- A toy's right front leg. It rocks 14.5 degrees each way while its pivot runs round a 3 mm radius, about once a second.
- Datum: pivot axis; Z outward, with the body's recess floor at Z -0.5.
- Carrier post, which drives the leg: 8.8 mm square with corners rounded to 10 mm, ending at Z 6.6. The leg must stand 13.5 degrees forward of the square.
- Crank pin inside the post: 4.7 mm at its end, Z 8.4, widening inward at 6.5 degrees a side. It turns against the leg and is cored for a 2.3 mm screw with a 6.2 mm head.
- A link turns on the post below Z -2.9.
- Body: a 21 mm opening round the crankshaft; above the pivot, stay within 13 mm of it.
- Sole 57 mm below the pivot.
- Load: 30 N at the hoof, any direction.
- 200,000 a year.

The hoof's 30 N acts 57 mm from the pivot, so the joint to the carrier has to pass 1.7 N·m. A square socket does that without relying on the screw. It has 0.06 mm of play and sits in a 12.8 mm hub, turned 13.5 degrees to set the hoof forward.

The hub reaches in to Z -2.7, just short of the link, which gives the socket over 9 mm of length. With the pivot's 3 mm orbit it sweeps 18.8 mm, inside the 21 mm opening.

The screw's seat lies at Z 8.1, 0.3 mm below the end of the crank pin. The screw therefore tightens on the pin and leaves the leg free to turn. A 6.8 mm well hides its head.

I mould the leg in ABS with 1.5 mm walls, open on the inner side. The body hides that side only down to the belly, about 20 mm below the pivot; further down the hollow shows from between the legs. Socket, bore and well all lie along the mould's opening, so no slide is needed.

CAD program (CadQuery, mm):

```python
"""Foreleg right. The origin is on the pivot axis, in the plane of the leg's rim; X is forward, Y up and Z outward.
FORE_FLOOR, PIVOT_END, SLEEVE_END and LINK_Z count from the toy's middle plane, 18.2 mm further in."""

import cadquery as cq
import math

WALL = 1.5  # of the shells
DRAFT, FIT_DRAFT = 0.75, 0.6  # degrees, on bosses and ribs, and on faces that fit
LEAN = math.tan(math.radians(2))  # draft of the skins
SKIRT = 1.0  # skins run on so far under the parting plane
FORELEG = (
    [(0, 12),
     (8.4, 8.5, -8.6, 8.5, 8.3),
     (11.6, 0.5, -11.8, 0.5, 12.6, 2.2, 2.2),
     (9.8, -7, -10.4, -7, 12.6, 2.2, 2.2),
     (5.8, -15, -8.2, -15, 12, 2.3, 2.3),
     (5.2, -22, -8.6, -22, 13, 2.3, 2.3),
     (4.6, -29, -7.2, -29, 11.7, 2.3, 2.3),
     (7, -35, -8.8, -36, 13, 2.3, 2.3),
     (8, -39.5, -9.5, -41.5, 14, 2.3, 2.3),
     (7.8, -43, -7.8, -46, 12.5, 2.3, 2.3),
     (10.4, -46, -9, -48.3, 14.4, 2.3, 2.3),
     (12.2, -51.5, -9.7, -52.3, 15.4, 2.4, 2.4),
     (12, -55.3, -8.4, -55.3, 14.2, 2.4, 2.4),
     (1.8, -56.8)],
    (72, 21))
FORE_LEAN = 13.5  # the leg's forward set against its lever
FORE_FLOOR, LEG_GAP = 17.7, 0.5  # floor of the recess, and the leg's gap to it
PIVOT_D, PIVOT_END, PIVOT_PLAY = 4.7, 26.6, 0.24  # crank pins at their ends
CRANK_PIN_TAPER = 6.5
LEG_WELL_D, END_PLAY = 6.8, 0.3
SLEEVE_D, SLEEVE_FLATS, SLEEVE_END, SOCKET_D, KEY_PLAY = 10.2, 8.8, 24.8, 12.8, 0.06  # the carrier's keyed post in the foreleg
LINK_Z = (13.5, 15.3)
FORE_RIM = FORE_FLOOR + LEG_GAP


def running(steps, start=0):
    """The running totals of the steps, from the start on."""
    totals = [start]
    for step in steps:
        totals.append(totals[-1] + step)
    return totals


def span(knots, s):
    """The number of the gap between knots that s lies in."""
    return min(sum(knot <= s for knot in knots), len(knots) - 1) - 1


def phase(way):
    """The direction of a complex number."""
    return math.atan2(way.imag, way.real)


def through(knots, values):
    """A smooth curve through the values that doesn't overshoot a step."""
    gaps = [b - a for a, b in zip(knots, knots[1:])]
    rates = [(b - a) / g for a, b, g in zip(values, values[1:], gaps)]
    slopes = [(p * h + q * g) / (g + h) for p, q, g, h in zip(rates, rates[1:], gaps, gaps[1:])]
    slopes = [math.copysign(min(abs(s), 2.5 * abs(p), 2.5 * abs(q)), s) for s, p, q in zip(slopes, rates, rates[1:])]
    slopes = [2 * rates[0] - slopes[0], *slopes, 2 * rates[-1] - slopes[-1]]

    def value(s):
        k = span(knots, s)
        t, g = (s - knots[k]) / gaps[k], gaps[k]
        return (1 - t) ** 2 * ((1 + 2 * t) * values[k] + t * g * slopes[k]) + t * t * ((3 - 2 * t) * values[k + 1] + (t - 1) * g * slopes[k + 1])

    return value


def spaced(items, steps, count):
    """So many items at even distances along a chain of them."""
    run, out = running(steps), []
    for i in range(count):
        s = run[-1] * i / (count - 1)
        k = span(run, s)
        out.append(tuple(a + (b - a) * (s - run[k]) / steps[k] for a, b in zip(items[k], items[k + 1])))
    return out


def arch(x, y, turn, half, high, full_a, full_b, crown, count):
    """Points on one section, from foot a over the crown to foot b."""
    points = []
    for k in range(count):
        t = math.pi / 2 * (1 - math.cos(math.pi * k / (count - 1)))
        full, reach = (full_a, crown) if t < math.pi / 2 else (full_b, crown - 1)
        c, s = abs(math.cos(t)), abs(math.sin(t))
        r = (c**full + s**full) ** (-1 / full)
        across = half * (2 * crown - 1 - 2 * reach * r * c)
        points.append((x + across * math.cos(turn), y + across * math.sin(turn), (high + SKIRT) * r * s - SKIRT))
    return points


def arches(rows, along, across):
    """Sections at even steps from tip to tip. Widths and heights are blended as squares, which rounds the tips."""
    ways = [complex(r[2] - r[0], r[3] - r[1]) for r in rows[1:-1]]
    turns = running([phase(b / a) for a, b in zip(ways, ways[1:])], phase(ways[0]))
    table = [((r[0] + r[2]) / 2, (r[1] + r[3]) / 2, t, abs(w / 2) ** 2, (r[4] + SKIRT) ** 2, *r[5:], *(2, 2, 0.5)[len(r) - 5 :]) for r, w, t in zip(rows[1:-1], ways, turns)]
    table = [(*rows[0], table[0][2], 0, 0, *table[0][5:]), *table, (*rows[-1], table[-1][2], 0, 0, *table[-1][5:])]
    knots = running([math.dist(a[:2], b[:2]) for a, b in zip(table, table[1:])])
    curves = [through(knots, column) for column in zip(*table)]

    def section(s, count):
        x, y, turn, half, high, *shape = (curve(s) for curve in curves)
        return arch(x, y, turn, math.sqrt(max(half, 0)), math.sqrt(max(high, 0)) - SKIRT, *shape, count)

    fine = [knots[-1] * (1 - math.cos(math.pi * k / 800)) / 2 for k in range(801)]
    fine = [(s, ends) for s in fine if (ends := section(s, 3))[1][2] > -0.4 * SKIRT]
    steps = [sum(map(math.dist, a, b)) for (_, a), (_, b) in zip(fine, fine[1:])]
    sections = [section(s, 161) for s, in spaced([(s,) for s, _ in fine], steps, along)]
    return [spaced(points, list(map(math.dist, points, points[1:])), across) for points in sections]


def net(form, grow=0.0):
    """The points of a skin, grown outward (+) or inward (-)."""
    rows, (along, across) = form
    grid = arches(rows, along, across)

    def normal(i, j):
        u = cq.Vector(grid[min(i + 1, along - 1)][j]) - cq.Vector(grid[max(i - 1, 0)][j])
        v = cq.Vector(grid[i][min(j + 1, across - 1)]) - cq.Vector(grid[i][max(j - 1, 0)])
        return u.cross(v).normalized()

    def point(i, j):
        x, y, z = grid[i][j]
        nx, ny, nz = (normal(i, j) * outward).toTuple()
        z += grow * nz * min(1, (z + SKIRT) / (2 * SKIRT))
        return x + nx * (grow - LEAN * z), y + ny * (grow - LEAN * z), z

    outward = math.copysign(1, normal(along // 2, across // 2).z)
    return [[point(i, j) for j in range(across)] for i in range(along)]


def skin(form, grow=0.0):
    """The solid half body of a form."""
    grid = [[cq.Vector(p) for p in points] for points in net(form, grow)]
    for end in (0, -1):  # the two end sections are flat, so that they can be capped
        a, b, count = grid[end][0], grid[end][-1], len(grid[end]) - 1
        turns = [math.pi * k / count for k in range(count + 1)]
        grid[end] = [a + (b - a) * ((1 - math.cos(t)) / 2) + cq.Vector(0, 0, 0.4 * SKIRT * math.sin(t)) for t in turns]
    wires = [
        cq.Wire.assembleEdges([
            cq.Edge.makeSpline(p, parameters=[float(k) for k in range(len(p))]),
            cq.Edge.makeLine(p[-1], p[0]),
        ])
        for p in grid
    ]
    return cq.Workplane(obj=cq.Solid.makeLoft(wires))


def post(d, z0, z1, flare=DRAFT):
    """A round post along Z, d across at z0. It widens toward z1 by flare (degrees)."""
    high = abs(z1 - z0)
    cone = cq.Solid.makeCone(
        d / 2, d / 2 + high * math.tan(math.radians(flare)), high,
        cq.Vector(0, 0, z0), cq.Vector(0, 0, math.copysign(1, z1 - z0)))
    return cq.Workplane(obj=cone)


def sleeve(z0, grow=0.0, base=0.0):
    """The carrier's post with its four flats, from z0 to its end; base is the height of the piece's origin."""
    high = SLEEVE_END - z0
    flats = SLEEVE_FLATS + grow
    wide = flats + 2 * high * math.tan(math.radians(FIT_DRAFT))
    block = (
        cq.Workplane("XY", origin=(0, 0, z0 - base))
        .rect(wide, wide)
        .workplane(offset=high)
        .rect(flats, flats)
        .loft(ruled=True)
    )
    return post(SLEEVE_D + grow - 0.25, SLEEVE_END - base, z0 - base, FIT_DRAFT).intersect(block)


outside = skin(FORELEG).cut(post(LEG_WELL_D, PIVOT_END - END_PLAY - FORE_RIM, 20))

# All that lies under the parting plane
under = cq.Workplane("XY").box(260, 260, 25, centered=False).translate((-140, -80, -25))

# The hollow with the hub and the foreleg's keyed socket
inside = (
    skin(FORELEG, -WALL)
    .union(under)
    .cut(post(SOCKET_D, LINK_Z[1] + 0.2 - FORE_RIM, 20))
    .union(sleeve(LINK_Z[0], KEY_PLAY, FORE_RIM).rotate((0, 0, 0), (0, 0, 1), -FORE_LEAN))
    .union(post(PIVOT_D + PIVOT_PLAY, PIVOT_END - FORE_RIM, LINK_Z[0] - FORE_RIM, CRANK_PIN_TAPER))
)

# The socket's wall reaches below the rim, so the leg is filled out downward before it is hollowed
result = (
    outside
    .union(cq.Workplane("XY").box(250, 250, 15, centered=False).translate((-135, -75, -15 - SKIRT / 2)))
    .cut(inside)
)
```
